A robot's cables pass up through the middle of its slewing reducer, which is full of grease. We need the fixed pipe that keeps the two apart.

Heights are from the base's mounting face. The pipe stands in an 80 H7 bore in the base's deck, open from 103 to 140, and is held there by four M6 threads on a 97 circle. The deck's underside is at 103. From 140 up, the reducer's bore round it is 116. Higher, a gear with an 84 bore spins round it. At 331 to 341 a lip seal for an 80 shaft turns on it with the robot, at up to 105°/s.

Inside, a bundle about 35 across twists half a turn each way and must lie loose. Both ends get a rubber grommet that grips 3 mm of the outside. Grease must not leak down through the deck. Quantity: 500 a year.

The seal fixes the outside at 80, and the gear's 84 bore leaves 2 mm round it. A 4 mm wall gives a 72 bore, twice the bundle's width, so the cables can twist freely.

It is turned from C45 hollow bar, which saves boring out a solid one, and blackened. The lip needs a smooth steel surface, and a turned one is also true to the spigot. But turning leaves a fine spiral that can carry grease past the lip, so the track from 331 to 341 must then be ground without feed, to Ra 0.2 to 0.8.

The foot is a spigot with an easy fit in the deck. An O-ring groove in it, 3.2 wide and 2 deep, stops grease from creeping down. Above it a flange 112 across and 6 thick takes the four M6 screws and stays 2 mm clear of the reducer's bore.

The pipe runs from 98 to 345. It stands 5 mm below the deck and 4 mm above the seal, so both grommets have an edge to grip. The edges are chamfered 1 mm. That brings the top end down to 78, but the lip of a seal for an 80 shaft needs a lead-in from about 75.5, or it can fold. Cut on the pipe at 30°, that taper would be 3.9 mm long and take the 3 mm that the grommet grips. So the chamfer stays short, and the seal goes on over a thin tapered sleeve, with a nose of 75 and a skirt that slips over the pipe's end. The sleeve comes off again before the grommet goes on.

The part in FreeCAD (millimetres):

```python
"""Cable pipe."""

import math
import FreeCAD as App
import Part
from FreeCAD import Vector

CLEARANCE = {6: 6.6}


def polar(radius, angle):
    return radius * math.cos(math.radians(angle)), radius * math.sin(math.radians(angle))


def circle(d, count, first=0):
    return [polar(d / 2, first + 360 * k / count) for k in range(count)]


def under(d):
    """An easy fit for a pin or cover in a bore of this size. What centres a drive has PLAY only."""
    return d - round(0.014 * math.sqrt(d), 2)


def spun(profile):
    """A solid of revolution about the Z axis, from corners (diameter, z)."""
    points = [Vector(d / 2, 0, z) for d, z in profile]
    face = Part.Face(Part.makePolygon(points + points[:1]))
    return face.revolve(Vector(0, 0, 0), Vector(0, 0, 1), 360)


GLAND = (3.2, 2)
PIPE_SPOTS = circle(97, 4, 45)

edge = 1
spigot = under(80)
groove = 80 - 2 * GLAND[1]
outside = [
    (spigot - 2 * edge, 98), (spigot, 98 + edge),
    (spigot, 131), (groove, 131), (groove, 131 + GLAND[0]), (spigot, 131 + GLAND[0]),
    (spigot, 140), (112 - 2 * edge, 140), (112, 140 + edge),
    (112, 146 - edge), (112 - 2 * edge, 146), (80, 146),
    (80, 345 - edge), (80 - 2 * edge, 345),  # the lip seal goes on over a tapered fitting sleeve
]
inside = [(72 + 2 * edge, 98), (72, 98 + edge), (72, 345 - edge), (72 + 2 * edge, 345)]
pipe = spun(outside + inside[::-1])

holes = [Part.makeCylinder(CLEARANCE[6] / 2, 8, Vector(x, y, 139)) for x, y in PIPE_SPOTS]

result = pipe.cut(holes)
Part.show(result)
```
